For each of 40 robots a year, one part must link the actuator that nods the head to the one that tilts it sideways. The datum is the nodding axis, in the middle of the neck: the nodding output faces left, 29 mm to the left, with an 8 mm spigot and four M3 threads on an 18 mm circle, and the tilting actuator has a fore-aft axis 55 mm above, its mounting plane 12 mm in front, a 46 mm body reaching 44 mm back from there, a 29 mm pilot, four M3 threads on a 38 mm circle and an output face 6 mm in front of the plane. The fixed neck fills a radius of 26 mm about the nodding axis and must stay clear over 30 degrees each way; loads reach 5.5 N m.

The two seats stand at right angles, one on the left and one in front, so I mill an angle from a 6061 block with an upright inside corner of 6 mm radius.

The left-hand plate is 6 mm thick and 34 mm wide round the nodding output. The peak torque bends it to 5,500 / (34 × 6² / 6) = 27 MPa, so nothing heavier is needed on top of a neck. Further up, its rear edge slopes away.

The front plate is 5 mm thick, 1 mm short of the tilting output, with sunk screw heads. It is a disc of 26 mm radius about the tilting axis, joined to the side plate along its left edge. Everything below the disc is cut away. Its lowest point is 29 mm above the nodding axis and 12 mm or more in front, at least 31 mm from it, so the yoke swings round the neck's 26 mm with 5 mm to spare.

The part in build123d (millimetres):

```python
"""Head yoke. From the pitch output to the roll actuator."""

import math
from functools import cache
from build123d import *

NECK_TO_ROLL = 55
PLAY = 0.03  # a pilot is this much smaller than its bore
BREAK = 0.5  # lead-in on pilots and seats
CORNER = 6  # inside corners of milled links
CLEARANCE = {2: 2.4, 2.5: 2.9, 3: 3.4, 4: 4.5, 5: 5.5, 6: 6.6, 8: 9}
HEAD = {2: (3.8, 1.5), 2.5: (4.5, 2), 3: (5.5, 2.5), 4: (7, 3), 5: (8.5, 4), 6: (10, 5), 8: (13, 6)}  # ISO 4762: head diameter, key
SERVO_D = 46
SERVO_HUB = 26
SERVO_PLATE = 5
SERVO_PCD = 38
SERVO_OUT = 18
YOKE, NECK_PITCH_FACE, NECK_ROLL_FACE = 6, 23, 12


def polar(r, angle):
    return r * math.cos(math.radians(angle)), r * math.sin(math.radians(angle))


def ring_of(pcd, count=6, start=0):
    return [polar(pcd / 2, start + 360 * k / count) for k in range(count)]


def wrap(plane, *circles):
    """A face pulled tight round circles (u, v, r), taken anticlockwise; r = 0 is a sharp corner, r < 0 an inside one."""
    pairs = list(zip(circles, circles[1:] + circles[:1]))
    normals = [math.atan2(b[1] - a[1], b[0] - a[0]) - math.acos((a[2] - b[2]) / math.dist(a[:2], b[:2])) for a, b in pairs]
    on = lambda c, t: plane.from_local_coords((c[0] + c[2] * math.cos(t), c[1] + c[2] * math.sin(t)))
    edges = []
    for k, (a, b) in enumerate(pairs):
        way = math.copysign(1, a[2])
        sweep = way * (way * (normals[k] - normals[k - 1]) % math.tau)
        if a[2] and 1e-6 < abs(sweep) < math.tau - 1e-6:
            edges.append(Edge.make_three_point_arc(on(a, normals[k - 1]), on(a, normals[k] - sweep / 2), on(a, normals[k])))
        if (on(a, normals[k]) - on(b, normals[k])).length > 1e-6:
            edges.append(Edge.make_line(on(a, normals[k]), on(b, normals[k])))
    return Face(Wire(edges))


def outline(plane, *corners):
    """A face through corners (u, v) or (u, v, radius)."""
    points = [Vector(c[:2]) for c in corners]
    if sum(a.cross(b).Z for a, b in zip(points, points[1:] + points[:1])) < 0:
        return outline(plane, *corners[::-1])
    circles = []
    for k, c in enumerate(corners):
        back, on, r = (points[k - 1] - points[k]).normalized(), (points[(k + 1) % len(points)] - points[k]).normalized(), c[2] if len(c) > 2 else 0
        centre = points[k] + (back + on) * (r / back.cross(on).length) if r else points[k]
        circles.append((centre.X, centre.Y, math.copysign(r, on.cross(back).Z) if r else 0))
    return wrap(plane, *circles)


def pad(plane, u0, u1, v0, v1, r=0):
    return outline(plane, (u0, v0, r), (u1, v0, r), (u1, v1, r), (u0, v1, r))


def at_x(x):
    """Sketch plane across x, with y and z as its axes."""
    return Plane.YZ.offset(x)


def at_y(y):
    """Sketch plane across y, with x and z as its axes."""
    return Plane.XZ.offset(-y)


def at_z(z):
    return Plane.XY.offset(z)


X, Y, Z = Vector(1, 0, 0), Vector(0, 1, 0), Vector(0, 0, 1)


def seat(origin, normal, x_dir=None):
    """A place whose z points along normal."""
    return Plane(origin, x_dir or (Y if abs(Vector(normal).X) > 0.9 else X), normal).location


def chamfered(profile):
    """Corners (r, z) of a turned profile given as (diameter, z) or (diameter, z, chamfer)."""
    points, out = [Vector(p[0] / 2, p[1]) for p in profile], []
    for k, p in enumerate(profile):
        ends = [points[k] + (points[j % len(points)] - points[k]).normalized() * p[2] for j in (k - 1, k + 1)] if len(p) > 2 else [points[k]]
        out += [(round(e.X, 4), round(e.Y, 4)) for e in ends]
    return out


def half_section(*profile):
    return Face(Wire.make_polygon([(r, 0, z) for r, z in chamfered(profile)]))


def drilled(*steps):
    """The room of a hole that goes down from z = 0, in steps (diameter, depth)."""
    tops = [0, *(depth for _, depth in steps)]
    return Solid.revolve(half_section((0, 0), *((d, -z) for (d, depth), top in zip(steps, tops) for z in (top, depth)), (0, -tops[-1])), 360, Axis.Z)


def bored(d, depth, top=0, bottom=0):
    """The room of a fitted bore that goes down from z = 0, with lead-ins at its ends."""
    ends = [(d + 2 * top, 0), (d, -top)] if top else [(d, 0)], [(d, bottom - depth), (d + 2 * bottom, -depth)] if bottom else [(d, -depth)]
    return Solid.revolve(half_section((0, 0), *ends[0], *ends[1], (0, -depth)), 360, Axis.Z)


def sink_of(m):
    return m + 0.2


@cache
def screw_hole(m, depth, sink=0):
    """The room of a clearance hole, counterbored by sink."""
    return drilled(*([(HEAD[m][0] + 0.5, sink)] if sink else []), (CLEARANCE[m], depth))


def holes(tool, place, spots=((0, 0),)):
    """Cuts the room of a hole from the part in hand, at spots on a place."""
    with Locations(*(place * Pos(u, v) for u, v in spots)):
        add(tool, mode=Mode.SUBTRACT)


SERVO_FACE = SERVO_PLATE + 1
NECK_PITCH_SEAT = seat((NECK_PITCH_FACE, 0, 0), X)
NECK_ROLL_SEAT = seat((0, -NECK_ROLL_FACE, NECK_TO_ROLL), -Y)
SERVO_SCREWS, SERVO_HUB_SCREWS = ring_of(SERVO_PCD, 4, 45), ring_of(SERVO_OUT, 4, 45)


def servo_holes(place):
    holes(bored(SERVO_HUB + 3 + PLAY, SERVO_PLATE, bottom=BREAK), place * Pos(0, 0, SERVO_PLATE))
    holes(screw_hole(3, SERVO_PLATE, sink_of(3)), place * Pos(0, 0, SERVO_PLATE), SERVO_SCREWS)


def servo_hub_holes(place, bore=8.02):
    holes(bored(bore, YOKE, bottom=0.3), place * Pos(0, 0, SERVO_FACE + YOKE))
    holes(screw_hole(3, YOKE), place * Pos(0, 0, SERVO_FACE + YOKE), SERVO_HUB_SCREWS)


r, inner, front = SERVO_D / 2 + 3, NECK_PITCH_FACE + SERVO_FACE, -NECK_ROLL_FACE - SERVO_PLATE
out, top = inner + YOKE, NECK_TO_ROLL + r
with BuildPart() as yoke:
    extrude(outline(at_z(-17), (-r, front), (out, front), (out, 17), (inner, 17), (inner, -NECK_ROLL_FACE, CORNER), (-r, -NECK_ROLL_FACE)), top + 17, Z)
    extrude(wrap(at_x(-30), (0, 0, 17), (17, top - 22, 0), (-6, top, 0), (front, top, 0)), 70, X, mode=Mode.INTERSECT)
    cut = pad(at_y(front), -r, inner, -17, top) - wrap(at_y(front), (0, NECK_TO_ROLL, r), (inner, NECK_TO_ROLL - r, 0), (inner, top, 0))
    extrude(cut, 40, Y, mode=Mode.SUBTRACT)
    servo_hub_holes(NECK_PITCH_SEAT)
    servo_holes(NECK_ROLL_SEAT)

result = yoke.part
```
